This piece links a bicycle's seatpost to the cradle under its saddle rails, and lets the saddle tilt. The datum is the middle between the rails, at the height of their centres.

- The top of the post lies 31.6 mm ahead and 38.6 mm below, and the post leans back 16 degrees. Its hollow is 22.2 mm wide and deep, with corner radii of 10.5 mm in front and 4.5 mm behind.
- The cradle's underside is a cylinder of 60 mm radius about a crosswise axis 51 mm above the datum. It tilts 5 degrees each way.
- A clamping bar below has a hollow face of 75 mm radius about the same axis.
- Two M6 screws, 13 mm to each side, pass from the bar to the cradle and tilt with them.
- Worst load: 1,100 N downward, 103 mm behind the top of the post.
- Used outdoors; 10,000 a year.

A curved bed, a leaning neck and a D-shaped plug in one piece would take long to mill from solid, so the head is investment cast in A356 and heat-treated to T6.

The bed is a 15 mm thick shell between radii of 60 and 75 mm, 48 mm wide, so cradle and clamping bar keep bearing on it at any tilt. The screws swing with them, so their holes are slots 6.6 mm wide and 19 mm long. At 75 mm radius, 5 degrees moves a screw 6.6 mm each way.

The neck runs down and forward into a plug 40 mm long. A gap of 0.25 mm all round takes epoxy, so neither post nor casting needs a machined fit. The load bends the plug with 1,100 x 103 = 113 Nm. Solid, its D section sees about 94 MPa. A356 yields at about 83 MPa as cast and at about 165 MPa after T6, so the head must be heat-treated before it is glued in. Hollow with a 2.5 mm wall the plug would see about 150, too close to yield, so it stays solid.

CAD program (CadQuery, mm):

```python
"""Post head."""

import math
import cadquery as cq

TYRE_R = 353
BRACKET_DROP = 69
SEAT_ANGLE = 74
POST_W = 27.2
POST_WALL = 2.5
POST_TOP = 582
CRADLE = (56, 34, 8)
CRADLE_SCREWS = (-13, 13)
ROCKER_R = 60
ROCKER_T = 15
ROCKER_W = 48
TILT = 5
ROCKER_Z = ROCKER_R - 1 - CRADLE[2]
BRACKET = cq.Location((0, 0, TYRE_R - BRACKET_DROP))
SEAT = BRACKET * cq.Location((0, 0, 0), (1, 0, 0), SEAT_ANGLE - 90)
RAILS = cq.Location((0, 192, 882))
POST_HEAD = RAILS.inverse * SEAT * cq.Location((0, 0, POST_TOP))


def level(z, x=0):
    return cq.Workplane("XY", origin=(x, 0, z))


def oblong(plane, w, front, rear, front_r, rear_r):
    """A rectangle with its own corner radius at the front and at the rear."""
    x = w / 2
    return (
        plane.moveTo(front_r - x, front)
        .lineTo(x - front_r, front)
        .tangentArcPoint((x, front + front_r), relative=False)
        .lineTo(x, rear - rear_r)
        .tangentArcPoint((x - rear_r, rear), relative=False)
        .lineTo(rear_r - x, rear)
        .tangentArcPoint((-x, rear - rear_r), relative=False)
        .lineTo(-x, front + front_r)
        .tangentArcPoint((front_r - x, front), relative=False)
        .close()
    )


def post_section(wall=0):
    half = POST_W / 2 - wall
    return oblong(cq.Workplane(cq.Plane(POST_HEAD)), 2 * half, -half, half, 13 - wall, 7 - wall)


def rocker(r):
    """A cylinder about the axis on which the saddle tilts."""
    return cq.Workplane("YZ", origin=(-40, 0, ROCKER_Z)).circle(r).extrude(80)


def post_head_casting():
    plate = oblong(level(-10 - ROCKER_T), ROCKER_W, -22, 16, 4, 4).extrude(3 + ROCKER_T)
    neck = cq.Solid.makeLoft(
        [post_section().val(), oblong(level(-7), 30, -38, -13.5, 10, 3).val()], True
    )
    spigot = post_section(POST_WALL + 0.25).extrude(-40)
    return (
        plate.intersect(rocker(ROCKER_R + ROCKER_T))
        .union(cq.Workplane(obj=neck))
        .union(spigot)
        .cut(rocker(ROCKER_R))
    )


SLOT_W = 6.6
SLOT_L = 2 * ((ROCKER_R + ROCKER_T) * math.tan(math.radians(TILT)) + 3)
SLOT_R = SLOT_W / 2 - 0.1

head = post_head_casting()
for x in CRADLE_SCREWS:
    tilt_slot = oblong(
        level(-10 - ROCKER_T, x), SLOT_W, -SLOT_L / 2, SLOT_L / 2, SLOT_R, SLOT_R
    ).extrude(10 + ROCKER_T)
    head = head.cut(tilt_slot)

result = head
```
